One insulating shaft opens all three poles of a breaker. Positions are along the shaft (x), then forward and up from its axis, contacts closed.

- Bearings: 7.2 mm bores in 3 mm partitions at x ±13. Swing 32 degrees.
- Contact arms: 2.5 mm thick, at x −24, 2 and 28, each on a 2 mm pin at (6.8, 3.2).
- A 4.8 mm spring under each arm, from 4.8 below to 3.2 above the axis, 38 N. Each contact pushes back with 9 N, 21.5 mm behind the axis.
- Drive lever: 1.5 mm thick, x 4.5, on a 2 mm pin at (−4.4, −9.5).
- Opening springs: 4 mm, 15 N each, pushing forward at x −35 and 17, at (−3.6, −6).
- Open stops: ledges 5.9 mm behind the axis at the same x.
- Interlock: a tail at x 22 to 26 sweeps a circle of 14.7 mm radius about (31, 3.5). Block it closed, clear it open.
- Arc heat nearby; 100,000 a year.

The shaft joins three live poles beside their arcs, so it must insulate, stay stiff when hot and not creep under constant spring load. BMC, compression moulded, does that.

The torque to hold is 3 × 9 × 21.5 + 2 × 15 × 6 = 760 N·mm. At 10.5 mm from the axis the drive pin sees at least 72 N, so its fork is 6.2 mm wide, with over 2 mm each side of the slot.

The journals are 7 mm. Each arm sits in an 8 mm fork with a 3 mm slot, and its spring stands in a round pocket under it. Small pegs centre the opening springs, and tabs above them land on the ledges after 32 degrees. Collars beside the partitions cover the gap at the bearings.

A horn reaches 18.8 mm forward, 2.5 mm inside the tail's circle; open, it clears by 1.7 mm. All pin holes run straight along x, so side cores form them.

CAD program (CadQuery, mm):

```python
"""Crossbar."""

from math import cos, radians, sin, tan
import cadquery as cq

DRAFT = 0.6
BOTH = (1, -1)
WIDTH = 81
PITCH = 26
POLES = (-PITCH, 0, PITCH)
ARM_X = 2
ARM_T = 2.5
BAR_D = 7
PIN_D = 2
PIN_SEAT = PIN_D
# pins, opener and stop tab are given as (z, y)
CRADLE_PIN = (10.5 * cos(radians(245)), 10.5 * sin(radians(245)))  # the drive lever's pin, from the crossbar's axis
ARM_PIN, OPENER = (6.8, 3.2), (-3.6, -6)  # from the crossbar's axis
CRADLE_X = 4.5
CRADLE_T = 1.5
SPRING_X = -9
POCKET = (-4.8, 3.2)
STOP_TAB = (-3, 6.25)


def span(size, middle=0):
    return middle - size / 2, middle + size / 2


def boss(x, y, d, z, end_d):
    """A tapered round from depth z[0] to z[1]."""
    return cq.Solid.makeCone(
        d / 2, end_d / 2, abs(z[1] - z[0]), cq.Vector(x, y, z[0]), cq.Vector(0, 0, z[1] - z[0])
    )


def rod(centre, d, x):
    """A round along x."""
    return cq.Workplane("YZ", origin=(x[0], centre[1], centre[0])).circle(d / 2).extrude(x[1] - x[0])


def lug(x, z, y, radius=0):
    """A block from y[0] to y[1], narrowing with the mould's draft."""
    plane = cq.Plane(
        origin=(sum(x) / 2, y[0], sum(z) / 2), xDir=(1, 0, 0), normal=(0, y[1] - y[0], 0)
    )
    block = (
        cq.Workplane(plane)
        .rect(abs(x[1] - x[0]), abs(z[1] - z[0]))
        .extrude(abs(y[1] - y[0]), taper=DRAFT)
    )
    if radius:
        block = block.faces(">Y" if y[1] > 0 else "<Y").edges("|X").fillet(radius)
    return block


bar = rod((0, 0), BAR_D, (POLES[0] + SPRING_X, POLES[2] + ARM_X))

for hand in BOTH:  # shields the gap in the partition
    x = (hand * 14.7, hand * 16.2)
    shield = (
        lug(x, span(10), (0, -5))
        .union(lug(x, span(10), (0, 5)))
        .intersect(rod((0, 0), 8.6, span(WIDTH)))
    )
    bar = bar.union(shield)

bar = (
    bar.union(lug(span(6.2, CRADLE_X), span(5.6, CRADLE_PIN[0]), (0, CRADLE_PIN[1] - 2.7), 2.6))
    .cut(lug(span(CRADLE_T + 0.4, CRADLE_X), span(8, CRADLE_PIN[0]), (-13, -6)))
    .union(lug(span(7.8, POLES[2] + ARM_X), (9, 18.8), (0, 3.5)))  # horn for the interlock's tail
)

for pole in POLES:
    x = pole + ARM_X
    depth = 12 - POCKET[0]
    seat = cq.Solid.makeCone(
        2.7, 2.7 - depth * tan(radians(DRAFT)), depth, cq.Vector(x, 12, 0), cq.Vector(0, -1, 0)
    )
    bar = (
        bar.union(lug(span(8, x), (-4.1, 9.8), (0, ARM_PIN[1] + 3.2), 2.8))
        .union(lug(span(8, x), span(8.2), (0, POCKET[0] - 1.4), 1))
        .cut(lug(span(ARM_T + 0.5, x), (-6, 11), (12, 0)))
        .cut(lug(span(ARM_T + 0.5, x), (-9, -4.1), (0, -2.5)))
        .cut(cq.Workplane(obj=seat))
    )
    if pole:
        spring = boss(pole + SPRING_X, OPENER[1], 2.6, (OPENER[0] + 0.2, OPENER[0] - 1.4), end_d=1.6)
        bar = (
            bar.union(lug(span(4.4, pole + SPRING_X), (OPENER[0] - 0.05, 0), (0, OPENER[1] - 2.2)))
            .union(lug(span(4.4, pole + SPRING_X), span(-2 * STOP_TAB[0] + 0.1), (0, STOP_TAB[1])))
            .union(cq.Workplane(obj=spring))
        )

for centre in (ARM_PIN, CRADLE_PIN):
    bar = bar.cut(rod(centre, PIN_SEAT, span(WIDTH)))

result = bar
```
